A palletizing robot keeps its load level through a long link, and this part holds that link's lower pivot on the robot's turning body. Taking the middle of a vertical wall pad as the datum, the pivot lies 293.5 mm up; the link's eye, 50 mm in radius, fills the space from 3 to 45 mm out from the wall, and a pin stands out of its outer face with a 55 mm seal land 13 mm long, then a 40 mm journal to 61.5 mm, for two 30208 taper bearings, a 55 × 80 × 8 seal and a cap on four M6 at 94 mm. The pad offers four M16 threads at (±55, ±42) and two 12 mm locating pins at (±55, 0), a round one to the rear and a diamond pin in front, which stand out 18 mm, the link pulls or pushes with up to 14 kN while it swings from 7° below forward to 40° above rearward, and we need 200 a year.

The link runs next to the wall, so the anchor has to reach round it and hold the pin from outside. I make it a 26 mm upright plate on two feet, with its inner face 51 mm from the wall, clear of the eye. Sand-cast ductile iron gives feet, plate, rib and bearing boss in one piece.

With 14 kN level at the pivot, the lever to the top of the feet is 235 mm. That is 3.3 kN m on a section about 147 × 26 mm, or 35 MPa. A 16 mm rib up the back stiffens the plate against the pin's offset pull.

The boss is 112 mm across. One 80 mm bore takes both bearings from outside, and a 74 mm lip stops the inner one and the seal. The feet are faced together and drilled for the M16 screws, whose heads sit 8 mm deep. Two reamed holes fit the wall's pins, so the pivot returns to its place after service.

The model, in FreeCAD:

```python
"""Link anchor. x runs forward and z up from the pivot's axis, and y outward from the robot's middle: the wall pad's face lies on y = 322, its middle on x = 0, z = -293.5."""

import math
import FreeCAD as App
import Part
from FreeCAD import Vector

SHOULDER_Z = 753.5
ANCHOR = (-311, 160)  # the link's lower pivot, from the robot's shoulder axis: x, z
DRAFT = 1.5  # castings: degrees
TIGHT = 0.02
BREAK = 0.5  # the chamfer on a cut edge that a hand meets
PITCH = {6: 1}
CLEAR = {16: 17.5}
COUNTERBORE = {16: 26}
DIAMONDS = {12: (36, 2.5, 0.02)}  # length, width of a land, play of the head: the holes' distance may differ by 0.048
PIN_ROOM = 0.3  # over its head

# The taper roller bearing 30208
BEARING_OD, BEARING_T, BEARING_CUP = 80, 19.75, 16
BEARING_FRONT = 74  # the bore before the cup
SEAL = (55, 80, 8)
COLLAR = 13
CUP_SPACER = 9.5  # between the cups
GAP = 3  # between two links at a pivot
BOSS_R = 56
EYE_T = 42
CAP_SPIGOT = 9.75
CAP_CIRCLE = 94
CAP_SCREW = 6
BOSS_END = COLLAR + BEARING_T + CUP_SPACER + BEARING_CUP + CAP_SPIGOT

FAR_WALL_Y = (272, 322)
ANCHOR_SCREWS, ANCHOR_DOWELS = ((-55, 55), (-42, 42)), (-55, 55)
LOWER_Y = 325
ANCHOR_DROP = SHOULDER_Z + ANCHOR[1] - 620
ANCHOR_Y = LOWER_Y + EYE_T
ANCHOR_BACK, ANCHOR_PARTING = ANCHOR_Y + 32, ANCHOR_Y + 18
Y = Vector(0, 1, 0)


def drafted(r, high):
    """What is left of a half width so far from the parting."""
    return r - abs(high) * math.tan(math.radians(DRAFT))


def outline(circles, y):
    """A wire at y, wrapped anticlockwise around circles (x, z, r) that are given at the parting."""
    normals = []
    for (x0, z0, r0), (x1, z1, r1) in zip(circles, circles[1:] + circles[:1]):
        lean = math.asin((r0 - r1) / math.hypot(x1 - x0, z1 - z0))
        normals.append(math.atan2(z1 - z0, x1 - x0) + lean - math.pi / 2)

    def point(k, angle):
        x, z, r = circles[k]
        r = drafted(r, y - ANCHOR_PARTING)
        return Vector(x + r * math.cos(angle), y, z + r * math.sin(angle))

    edges = []
    for k in range(len(circles)):
        start, end = normals[k - 1], normals[k]
        middle = start + (end - start) % (2 * math.pi) / 2
        following = (k + 1) % len(circles)
        edges.append(Part.Arc(point(k, start), point(k, middle), point(k, end)).toShape())
        edges.append(Part.LineSegment(point(k, end), point(following, end)).toShape())
    return Part.Wire(edges)


def box(x0, x1, z0, z1, r):
    return [(x0 + r, z0 + r, r), (x1 - r, z0 + r, r), (x1 - r, z1 - r, r), (x0 + r, z1 - r, r)]


def plate(circles, y0, y1, edge=0):
    """A side outline (x, z) from y0 to y1, with draft from the parting, the edges of its ends rounded."""
    levels = sorted({y0, ANCHOR_PARTING, y1})
    solid = Part.makeLoft([outline(circles, y) for y in levels], True, True)
    if edge:
        rims = [e for e in solid.Edges if min(abs(e.CenterOfMass.y - y0), abs(e.CenterOfMass.y - y1)) < 1e-4]
        solid = solid.makeFillet(edge, rims)
    return solid


def spun(points):
    """A half section (r, y) turned about the pivot's axis."""
    wire = Part.makePolygon([Vector(r, y, 0) for r, y in points + points[:1]])
    return Part.Face(wire).revolve(Vector(0, 0, 0), Y, 360)


def hole(x, z, d, y0, y1):
    return Part.makeCylinder(d / 2, y1 - y0, Vector(x, y0, z), Y)


# The plate narrows from the wall pad to the eye
shoulder = ANCHOR_DROP - 70
lean = math.atan2(74, shoulder) - math.asin((BOSS_R - 5) / math.hypot(74, shoulder))
shoulder_z = -shoulder - 80 * math.tan(lean / 2)
ANCHOR_PLATE = [
    (-74 + 14, -ANCHOR_DROP - 62 + 14, 14),
    (74 - 14, -ANCHOR_DROP - 62 + 14, 14),
    (74 - 80, shoulder_z, 80),
    (0, 0, BOSS_R - 5),
    (-74 + 80, shoulder_z, 80),
]
anchor = plate(ANCHOR_PLATE, ANCHOR_Y + 6, ANCHOR_BACK, 4)

# The boss, with its rims broken
mouth, end = ANCHOR_Y + GAP, ANCHOR_Y + BOSS_END
rim = BREAK / (1 - math.tan(math.radians(DRAFT)))  # the chamfer's depth on the drafted side
boss = spun([
    (0, mouth),
    (drafted(BOSS_R, mouth - ANCHOR_PARTING) - BREAK, mouth),
    (drafted(BOSS_R, mouth + rim - ANCHOR_PARTING), mouth + rim),
    (BOSS_R, ANCHOR_PARTING),
    (drafted(BOSS_R, end - rim - ANCHOR_PARTING), end - rim),
    (drafted(BOSS_R, end - ANCHOR_PARTING) - BREAK, end),
    (0, end),
])

feet = [plate(box(x - 17, x + 17, -ANCHOR_DROP - 58, -ANCHOR_DROP + 58, 10), FAR_WALL_Y[1], ANCHOR_PARTING)
        for x in ANCHOR_SCREWS[0]]
rib = plate(box(-8, 8, -ANCHOR_DROP - 40, -45, 6), ANCHOR_PARTING, ANCHOR_Y + 58, 3)
anchor = anchor.multiFuse([boss, *feet, rib]).removeSplitter()

# A lip between seal and cup stops them both
lip = (mouth + SEAL[2], ANCHOR_Y + COLLAR + BEARING_T - BEARING_CUP)
seal_r, lip_r, cup_r = SEAL[1] / 2, BEARING_FRONT / 2, (BEARING_OD - TIGHT) / 2
tools = [spun([
    (0, mouth),
    (seal_r + 1, mouth),
    (seal_r, mouth + 1),
    (seal_r, lip[0]),
    (lip_r, lip[0]),
    (lip_r, lip[1]),
    (cup_r, lip[1]),
    (cup_r, end - 1),
    (cup_r + 1, end),
    (0, end),
])]

# The cap's screws
for k in range(4):
    angle = math.radians((k + 0.5) * 90)
    x, z = CAP_CIRCLE / 2 * math.cos(angle), CAP_CIRCLE / 2 * math.sin(angle)
    tools.append(hole(x, z, CAP_SCREW, end - 15, end))
    tools.append(hole(x, z, CAP_SCREW - PITCH[CAP_SCREW], end - 15 - 3 * PITCH[CAP_SCREW], end))

# The dowel's hole is so deep; the diamond pin is shut in between the floors of its two
for x, depth in zip(ANCHOR_DOWELS, (22, DIAMONDS[12][0] / 2 + PIN_ROOM)):
    tools.append(hole(x, -ANCHOR_DROP, 12, FAR_WALL_Y[1], FAR_WALL_Y[1] + depth))

# The screws to the wall
for x in ANCHOR_SCREWS[0]:
    for z in ANCHOR_SCREWS[1]:
        tools.append(hole(x, z - ANCHOR_DROP, COUNTERBORE[16], ANCHOR_BACK - 8, ANCHOR_BACK))
        tools.append(hole(x, z - ANCHOR_DROP, CLEAR[16], FAR_WALL_Y[1] - 1, ANCHOR_BACK))

for tool in tools:
    anchor = anchor.cut(tool)

result = anchor.removeSplitter()
Part.show(result)
```
